200 a year of this one, for the gearbox of a tracked carrier. The shaft carries a driven gear at its middle and a steering pinion on each side. Torque goes from gear to pinions through dogs, not through the shaft.

From the shaft's middle, alike both ways: the gear has a 45 mm bore, 43.4 mm long, and must stay put. Each pinion runs on a plain bush of 45 mm bore, from 25 to 75 mm, and slides up to 10.5 mm outward. It may stand still while the shaft turns at up to 271 rpm. A 6208 bearing (bore 40 mm, 18 mm wide) starts at 129 mm. The housing's floor, facing the shaft's end, is at 148.2 mm.

At worst the gear presses with 9.4 kN at the middle and each pinion with 9.9 kN at 40 mm, all in one direction. Everything runs in gear oil.

With no torque to pass on, this is a beam with two plain bearings on it. Each end reacts with 14.6 kN at 138 mm, so the middle sees 14.6 × 138 - 9.9 × 40 = 1.62 kN m. In 45 mm diameter that is 181 MPa, turning over with every revolution.

Bushes slide and turn on the surface, so it must be hard, while the core stays tough. I turn the shaft from 16MnCr5, case-harden it and grind it.

Three diameters do the work. The middle 30 mm is ground to 45.05 mm and holds the gear by a press fit. The rest is 44.95 mm, which gives the bushes running play and lets the gear slide freely until it reaches its seat. The ends step down to 40.01 mm at 129 mm, where the shoulder locates the bearings. The total length is 293 mm, 1.7 mm clear of the housing at each end. There are no keyways or grooves to start a crack.

CAD program (CadQuery, mm):

```python
"""Steering shaft."""

import cadquery as cq

B6208 = (40, 80, 18)
PRESS = 0.01  # a shaft is so much larger than the bearing that is pressed onto it
STEER_D = 45
CENTRE_END = 16
STEER_JOURNAL, STEER_SEAT = STEER_D - 0.05, STEER_D + 0.05
BRAKE_BEARING_AT = 129


def both_ends(half):
    """A profile that is the same at both ends, from its upper half."""
    return half + [(x, -z) for x, z in reversed(half)]


AXLE_JOURNAL = (B6208[0] + PRESS) / 2
STEER_END = BRAKE_BEARING_AT + B6208[2] - 0.5
STEERING_SHAFT = both_ends([
    (0, STEER_END),
    (AXLE_JOURNAL - 1, STEER_END),
    (AXLE_JOURNAL, STEER_END - 1),
    (AXLE_JOURNAL, BRAKE_BEARING_AT),
    (STEER_JOURNAL / 2 - 0.6, BRAKE_BEARING_AT),
    (STEER_JOURNAL / 2, BRAKE_BEARING_AT - 0.6),
    (STEER_JOURNAL / 2, CENTRE_END),
    (STEER_SEAT / 2, CENTRE_END - 1),
])

shaft = cq.Workplane("XZ").polyline(STEERING_SHAFT).close().revolve(360, (0, 0, 0), (0, 1, 0))

result = shaft
```
